This shell roofs a mini servo's gears and carries its upright mounts. Heights are from the seam; y is from the body's middle, with the output at y = 7.6.
- Output bearing, 10 mm across and 2.5 high: underside at 5.7, 0.1 float. The 6 mm shaft leaves upward; the horn starts just above 9.1.
- Three brass bushes for gear pins, at (1.0, 1.2), (-1.15, -3.6) and (0.35, -8.2): 2.2, 2.4 and 2.2 across, from 5.1, 6.45 and 6.65 up to 7.6, 7.8 and 7.8.
- Gears reach 6.6; the output wheel is 10 across.
- Shell below: 13 × 27.0 at the seam, with a locating lip 0.7 high inside the walls, which stops at y = 3.64 and leaves the output's end free. Four 1.4 mm tapping screws at (±5, ±12.1) reach 4.1 to 4.5.
- Mounts: 4.3 mm necks, 5.5 × 33.4 apart, seats at 1.5.
- Load: 66 N sideways at 13.1.
- Show the horn's angle in 15° steps; leave a place for a badge.
- 10,000 a year.

The shell must hold a bearing and three bushes true to each other, so one moulding in glass-filled PBT does it all. The bushes stand on the mould's core and are moulded in. Everything else opens along the pull, with 0.5° of draft in the gear room and 0.8° on the outer walls.

The side walls are about 1 mm thick. Round the bearing the roof thickens into a block with a 10.01 mm seat, and two ribs brace that block. A relief keeps the roof off the bearing's inner ring.

The flanges are 1.9 mm thick. The sideways push, 11.6 mm above the seats, puts about 70 N on each mount and 57 MPa on the flange's root. The slots are open at the ends through 2.4 mm mouths, so the rubber necks snap in.

The screw pilots are 1.15 mm wide and 5.4 mm deep, so no screw bottoms. Seven sunk ticks show the angle, and a 0.2 mm recess takes the badge.

The model, in CadQuery:

```python
"""Top case. Heights here are from the servo's underside, so the seam is at z = 22."""

import cadquery as cq
from math import radians, sqrt, tan

LENGTH, WIDTH, HEIGHT = 27.2, 13.0, 30.5
CORNER_R = 1.0
DRAFT = 0.5
HIGH_SEAM = 22.0
SHOULDER = 29.7
TOP_LENGTH, TOP_DRAFT, TOP_STEP = 27.0, 0.8, 0.1  # the top case's broad faces lie a step behind the roots of its flanges
PAD_HALF, PAD_R, PAD_KNEE, PAD_TIP, PAD_NOSE = 6.05, 5.77, -9.9, -13.2, 1.1
PAD_SLOPE, NOSE_SLOPE, PAD_CORNER_R, PAD_EDGE_R = 0.2, 0.75, 0.8, 0.25
BOSS_D, BOSS_TOP, BOSS_SLOPE, BOSS_EDGE_R, SHAFT_HOLE_D = 11.3, 31.1, 0.1, 0.4, 6.3
TICK_STEP, TICK_FROM, TICK_LENGTH, TICK_WIDTH, TICK_DEPTH = 15, 6.3, 1.1, 0.6, 0.2
INDEX_WIDTH = 0.2
FLANGE_SPAN, FLANGE_Z, FLANGE_T, FLANGE_R, FLANGE_ROOT = 37.2, 23.5, 1.9, 1.7, 12.2
SLOT_PITCH, SLOT_SPAN, SLOT_D, SLOT_MOUTH = 5.5, 33.4, 4.3, 2.4
SCREW_X, SCREW_Y = 5.0, 12.1
SCREW_HOLE_D = 1.55
PILOT_D = 1.15
PILOT_TOP = 27.4
CEILING = 28.7
HIGH_ROOM = (5.35, 12.55, 12.7, 1.4)
LEAD_IN = 0.3
SHORT_LEAD = 0.2
RIB_X, RIB_Y, RIB_T = 4.5, 3.7, 0.8  # ribs in the top case, at which the upper lip ends
ROOM_R, FLOOR_R = 0.5, 0.3  # inside corners
MESH_1 = (0.15, 11, 39, 0.04)
MESH_2 = (0.2, 11, 38, 0.03)
MESH_3 = (0.2, 11, 38, 0.02)
MESH_4 = (0.25, 11, 31, 0.02)
MESH_5 = (0.3, 11, 32, 0.025)
MESHES = (MESH_1, MESH_2, MESH_3, MESH_4, MESH_5)
SPANS = [module * (pinion + wheel) / 2 for module, pinion, wheel, _ in MESHES]
OUTPUT_Y = LENGTH / 2 - 6.0
MAIN_PIN_X, CENTRE_PIN_X = 1.0, -1.15  # the pins stand in a zigzag, which makes room for larger gears
OUTPUT_AT = cq.Vector(0, OUTPUT_Y)
MAIN_PIN_AT = cq.Vector(MAIN_PIN_X, OUTPUT_Y - sqrt(SPANS[4] ** 2 - MAIN_PIN_X ** 2))
CENTRE_PIN_AT = cq.Vector(CENTRE_PIN_X, MAIN_PIN_AT.y - sqrt(SPANS[3] ** 2 - (MAIN_PIN_X - CENTRE_PIN_X) ** 2))
MOTOR_Y = CENTRE_PIN_AT.y - sqrt(SPANS[0] ** 2 - CENTRE_PIN_X ** 2)
MOTOR_AT = cq.Vector(0, MOTOR_Y)
END_PIN_AT = CENTRE_PIN_AT + (MOTOR_AT - CENTRE_PIN_AT).normalized() * SPANS[1]
AXES = (MOTOR_AT, CENTRE_PIN_AT, END_PIN_AT, CENTRE_PIN_AT, MAIN_PIN_AT, OUTPUT_AT)  # in the order of the drive
MAIN_PIN_D, CENTRE_PIN_D, END_PIN_D = 1.5, 1.2, 1.0
PIN_SEAT_TOP = 29.8
END_PLAY = 0.05
BORE_LEAD = 0.1
GEARS = {
    1: dict(pin=CENTRE_PIN_D, play=0.02, z=20.9, length=3.8, face=0.7, wheel_on_top=False, hub=0.2),
    2: dict(pin=END_PIN_D, play=0.02, z=23.6, length=5.0, face=0.8, wheel_on_top=False, hub=0.2),
    3: dict(pin=CENTRE_PIN_D, play=0.02, z=24.75, length=3.65, face=1.0, wheel_on_top=True, hub=0),
    4: dict(pin=MAIN_PIN_D, play=0.02, z=20.2, length=6.85, face=2.2, wheel_on_top=True, hub=0),
}
GEAR_HEAD = {n: gear["z"] + gear["length"] + END_PLAY for n, gear in GEARS.items()}
BLOCK_Z, MAIN_BOSS_D, MAIN_BOSS_REACH = 27.35, 4.2, 0.6  # block round the upper bearing, and its boss round the main bush
MAIN_BUSH = (MAIN_PIN_D, 2.2, 2.5, 2.1, 1.65, 1.9, 2.15)
PIN_BUSH = (CENTRE_PIN_D, 2.4, PIN_SEAT_TOP - GEAR_HEAD[3], 2.7, 0.45, 0.6, 1.0)
END_BUSH = (END_PIN_D, 2.2, PIN_SEAT_TOP - GEAR_HEAD[2], 2.5, 0.25, 0.4, 0.8)
MAIN_HEAD, CENTRE_HEAD, END_HEAD = (cq.Vector(AXES[n].x, AXES[n].y, GEAR_HEAD[n]) for n in (4, 3, 2))
UPPER_BEARING, UPPER_BEARING_Z, SEAT_PLAY = (6, 10, 2.5), 27.7, 0.01  # MR106
OUTPUT_FLOAT = 0.1
GEAR_ROOM_D = 10.4
LABEL_WIDTH = 10.2
LABEL_BACK = -0.8
LABEL_KNEE = -8.4
LABEL_TIP = -11.5
LABEL_R = 0.6
LABEL_RECESS = 0.2
SIDES = (-1, 1)
SCREWS = [(sx * SCREW_X, sy * SCREW_Y) for sy in SIDES for sx in SIDES]
SLOPE = tan(radians(DRAFT))


def level(z):
    return cq.Workplane("XY", origin=(0, 0, z))


def rounded(width, length, radius):
    return cq.Sketch().rect(width, length).vertices().fillet(radius).reset()


def room_outline(z, room, inset=0.0):
    """The inside of a shell, between its four screw posts."""
    half, back, front, post = room
    half, back, front, post = half - inset, back - inset, front - inset, post + inset
    x, y = SCREW_X - post, SCREW_Y - post
    points = [
        (x, -back), (x, -y), (half, -y), (half, y), (x, y), (x, front),
        (-x, front), (-x, y), (-half, y), (-half, -y), (-x, -y), (-x, -back),
    ]
    outline = cq.Wire.makePolygon([cq.Vector(px, py, 0) for px, py in points], close=True)
    posts = [v for v in outline.Vertices() if abs(v.X) < SCREW_X and abs(v.Y) < SCREW_Y]
    outline = outline.fillet2D(post, posts)
    outline = outline.offset2D(-ROOM_R)[0].offset2D(ROOM_R)[0]
    return outline.moved(cq.Location((0, 0, z)))


def pad_outline(z, side_inset, nose_inset):
    """The long part of the pad on the top case, pointed over the motor."""
    half, knee, tip = PAD_HALF - side_inset, PAD_KNEE + nose_inset, PAD_TIP + nose_inset
    points = [(-half, OUTPUT_Y), (-half, knee), (-PAD_NOSE / 2, tip), (PAD_NOSE / 2, tip), (half, knee), (half, OUTPUT_Y)]
    outline = cq.Wire.makePolygon([cq.Vector(x, y, z) for x, y in points], close=True)
    return outline.fillet2D(PAD_CORNER_R, [v for v in outline.Vertices() if v.Y < 0])


def turned(points):
    """A half section (radius, height), revolved about z."""
    return cq.Workplane("XZ").polyline(points).close().revolve(360, (0, 0, 0), (0, 1, 0))


def bush_outside(bush):
    """The outside of a bush, as (radius, distance from its thrust face)."""
    _, outside, length, anchor_d, start, crest, end = bush
    r = outside / 2
    return [(r, 0), (r, start), (anchor_d / 2, crest), (r, end), (r, length - SHORT_LEAD), (r - SHORT_LEAD / 2, length)]


def bush_room(bush, place):
    """What a bush and the pin that it stands on keep free of resin."""
    return turned([(0, 0), *bush_outside(bush), (0, bush[2])]).translate(place)


bearing_top = UPPER_BEARING_Z + UPPER_BEARING[2] + OUTPUT_FLOAT
bushes = [bush_room(MAIN_BUSH, MAIN_HEAD), bush_room(PIN_BUSH, CENTRE_HEAD), bush_room(END_BUSH, END_HEAD)]

case = (
    level(HIGH_SEAM)
    .placeSketch(rounded(WIDTH - 2 * TOP_STEP, TOP_LENGTH, CORNER_R))
    .extrude(SHOULDER - HIGH_SEAM, taper=TOP_DRAFT)
    .faces(">Z").edges().fillet(0.15)
)

# Pad and boss
pad = cq.Solid.makeLoft([pad_outline(SHOULDER, 0, 0), pad_outline(HEIGHT, PAD_SLOPE, NOSE_SLOPE)], True)
case = case.union(pad).faces(">Z").edges("not >Y").fillet(PAD_EDGE_R)
boss = (
    turned([
        (0, SHOULDER - 0.2), (PAD_R, SHOULDER - 0.2), (PAD_R - 0.02, HEIGHT - 0.15),
        (BOSS_D / 2, HEIGHT - 0.05), (BOSS_D / 2 - BOSS_SLOPE, BOSS_TOP), (0, BOSS_TOP),
    ])
    .edges(">Z").fillet(BOSS_EDGE_R)
    .translate((0, OUTPUT_Y, 0))
)
case = case.union(boss)

# Index ribs on both sides of the boss
foot, knee, crown = PAD_HALF + 0.2, PAD_HALF - 0.05, BOSS_D / 2 - 0.3
index_ribs = (
    cq.Workplane("XZ", origin=(0, OUTPUT_Y, 0))
    .polyline([
        (-foot, SHOULDER - 0.2), (foot, SHOULDER - 0.2), (knee, HEIGHT + 0.05),
        (crown, BOSS_TOP - 0.1), (-crown, BOSS_TOP - 0.1), (-knee, HEIGHT + 0.05),
    ])
    .close()
    .extrude(INDEX_WIDTH / 2, both=True)
)
case = case.union(index_ribs)

# Mounting flanges with their open slots
flange_roots = rounded(WIDTH, TOP_LENGTH, CORNER_R).rect(WIDTH, 2 * FLANGE_ROOT, mode="s")
case = case.union(level(HIGH_SEAM).placeSketch(flange_roots).extrude(FLANGE_Z - HIGH_SEAM))
flanges = (
    rounded(WIDTH, FLANGE_SPAN, FLANGE_R)
    .rect(WIDTH, 2 * FLANGE_ROOT, mode="s")
    .reset()
    .rarray(SLOT_PITCH, SLOT_SPAN, 2, 2)
    .circle(SLOT_D / 2, mode="s")
    .reset()
    .rarray(SLOT_PITCH, FLANGE_SPAN, 2, 2)
    .rect(SLOT_MOUTH, SLOT_D, mode="s")
    .reset()
)
case = case.union(level(FLANGE_Z).placeSketch(flanges).extrude(FLANGE_T))

# Angle ticks and the label's recess
ticks = (
    cq.Workplane("XY", origin=(0, OUTPUT_Y, HEIGHT - TICK_DEPTH))
    .polarArray(TICK_FROM + TICK_LENGTH / 2, -90 - 3 * TICK_STEP, 6 * TICK_STEP, 7)
    .rect(TICK_LENGTH, TICK_WIDTH)
    .extrude(TICK_DEPTH)
)
middle_tick = (
    cq.Workplane("XY", origin=(0, OUTPUT_Y - TICK_FROM - TICK_LENGTH / 2 - 0.2, HEIGHT - TICK_DEPTH))
    .rect(1.5 * TICK_WIDTH, TICK_LENGTH + 0.4)
    .extrude(TICK_DEPTH)
)
case = case.cut(ticks).cut(middle_tick)
play = 0.1
half = LABEL_WIDTH / 2 + play
label = (
    level(HEIGHT - LABEL_RECESS)
    .polyline([
        (-half, LABEL_BACK + play), (-half, LABEL_KNEE - play / 2), (0, LABEL_TIP - play),
        (half, LABEL_KNEE - play / 2), (half, LABEL_BACK + play),
    ])
    .close()
    .extrude(LABEL_RECESS)
    .edges("|Z").fillet(LABEL_R)
)
case = case.cut(label)

# Gear room
room = cq.Solid.makeLoft([room_outline(z, HIGH_ROOM, (z - HIGH_SEAM) * SLOPE) for z in (HIGH_SEAM, CEILING)], True)
case = (
    case.cut(room)
    .edges(cq.selectors.BoxSelector((-WIDTH, -LENGTH, CEILING - 0.01), (WIDTH, LENGTH, CEILING + 0.01)))
    .fillet(FLOOR_R)
)

# Block round the upper bearing, with a boss that embraces the main bush and stops short of the third wheel
block_t = CEILING - BLOCK_Z
bush_plane = cq.Plane(
    origin=(MAIN_PIN_AT.x, MAIN_PIN_AT.y, BLOCK_Z),
    xDir=(CENTRE_PIN_AT - MAIN_PIN_AT).toTuple(),
    normal=(0, 0, 1),
)
main_boss = (
    cq.Workplane(bush_plane)
    .circle(MAIN_BOSS_D / 2)
    .extrude(block_t)
    .cut(
        cq.Workplane(bush_plane)
        .center(MAIN_BOSS_REACH, 0)
        .box(MAIN_BOSS_D, MAIN_BOSS_D, block_t, centered=(False, True, False))
    )
)
block = (
    cq.Workplane("XY", origin=(0, MAIN_PIN_AT.y, BLOCK_Z))
    .box(2 * HIGH_ROOM[0] + 0.4, HIGH_ROOM[2] + 0.2 - MAIN_PIN_AT.y, block_t, centered=(True, False, False))
    .union(main_boss)
)
case = case.union(block)

# Ribs that brace the block and meet the ends of the middle case's lip
reach = HIGH_ROOM[0] + 0.2 - RIB_X
rib_height = BLOCK_Z - HIGH_SEAM
for side in SIDES:
    rib = (
        cq.Workplane("XY", origin=(side * (RIB_X + reach / 2), RIB_Y + RIB_T / 2, HIGH_SEAM))
        .rect(reach, RIB_T)
        .workplane(offset=rib_height)
        .rect(reach + 2 * rib_height * SLOPE, RIB_T + 2 * rib_height * SLOPE)
        .loft(ruled=True)
    )
    case = case.union(rib)

# Room for the final gear, bearing seat with a lead-in, relief over the inner ring, shaft hole
seat_r = (UPPER_BEARING[1] + SEAT_PLAY) / 2
output_room = turned([
    (0, HIGH_SEAM),
    (GEAR_ROOM_D / 2 + (GEARS[3]["z"] - HIGH_SEAM) * SLOPE, HIGH_SEAM),
    (GEAR_ROOM_D / 2, GEARS[3]["z"]),
    (seat_r + BORE_LEAD, BLOCK_Z),
    (seat_r, BLOCK_Z + LEAD_IN),
    (seat_r, bearing_top),
    (seat_r - 0.8, bearing_top),
    (seat_r - 1.0, bearing_top + 0.15),
    (SHAFT_HOLE_D / 2, bearing_top + 0.15),
    (SHAFT_HOLE_D / 2, BOSS_TOP),
    (0, BOSS_TOP),
]).translate((0, OUTPUT_Y, 0))
case = case.cut(output_room)

# Room of the three moulded-in bushes, whose faces take the gears' thrust; screw pilots with a lead-in
for bush in bushes:
    case = case.cut(bush)
pilot = turned([
    (0, HIGH_SEAM), (SCREW_HOLE_D / 2, HIGH_SEAM), (PILOT_D / 2, HIGH_SEAM + LEAD_IN),
    (PILOT_D / 2, PILOT_TOP), (0, PILOT_TOP),
])
for x, y in SCREWS:
    case = case.cut(pilot.translate((x, y, 0)))

result = case
```
